The lifting carriage of a mobile robot has a 12 mm steel plate, 270 mm long, at the bottom and a deck above it. Two upright members, 105 mm to each side of the centre line, join them. Design that member; we need 200 a year.

Heights are from the plate's top face, lengths from the middle. The deck's underside is at 96 mm. Under it, at 220 mm to each end, a flat bar 30 wide and 15 mm thick crosses the carriage, and your part supports it. Two ribs, 50 mm high, meet your part's inner face at 38 to 44 mm.

With the load off centre and the robot braking, one bar puts up to 1.6 kN on one member. With the carriage down, a fixed cable duct begins at 231 mm, its top 21 mm up; stay 12 mm clear of it. All of these pieces are steel and can be joined for good.

The bars lie 85 mm beyond the plate's ends, so each member is a double cantilever, deepest at the plate. It is cut from 6 mm S235 by laser and welded to plate, ribs and bars.

The foot is 254 mm long, which leaves 8 mm of plate at each end for the weld. From there the lower edge climbs to 66 mm height at the tips. That follows the falling bending moment and passes more than 40 mm above the duct. Each tip runs under its bar and stops 0.2 mm beside it, so the bar rests on an edge and not on a weld alone.

Two slots, 100 by 44 mm, take out about 0.4 kg. The narrowest steel beside them is 18 mm, below each slot's outer end. Even if it bent over half the slot's length under 800 N, half the bar's load, it would see about 120 MPa, plus 20 MPa of direct stress.

CAD program (CadQuery, mm):

```python
"""Lift web, drawn flat: x is the length from the middle, y the height above the floor with the carriage down. The plate's top face is at y = 234."""

import cadquery as cq

GAP = 0.2  # fit-up of welded and nested sheet
DECK_Z = 335
DECK_T = 5
DECK_SCREW_Y = 220
OVERRUN = 2
BED = (224, 248, 19)
BED_Z = 110
BED_TOP = BED_Z + BED[2]
GUIDE_BUSH = (40, 112, 62, 8)
GUIDE_PILOT = 20
LIFT_PLATE = (228, 270, 12)
SPOT_FACE = 1
LIFT_Z = BED_TOP + OVERRUN + GUIDE_BUSH[1] - GUIDE_PILOT
LIFT_TOP = LIFT_Z - SPOT_FACE + LIFT_PLATE[2]
WEB_T = 6
CROSS_BAR = (540, 30, 15)
BAR_Z = DECK_Z - DECK_T - CROSS_BAR[2]

inner, outer, top = DECK_SCREW_Y - CROSS_BAR[1] / 2, DECK_SCREW_Y + CROSS_BAR[1] / 2, DECK_Z - DECK_T
half = [(LIFT_PLATE[1] / 2 - 8, LIFT_TOP), (outer, BAR_Z - 15), (outer, BAR_Z), (inner - GAP, BAR_Z), (inner - GAP, top)]
slot_y = (LIFT_TOP + top) / 2 + 3
web = (
    cq.Workplane("XY")
    .polyline(half + [(-y, z) for y, z in reversed(half)])
    .close()
    .pushPoints([(-210 / 2, slot_y), (210 / 2, slot_y)])
    .slot2D(100, 44)
    .extrude(WEB_T)
)

result = web
```
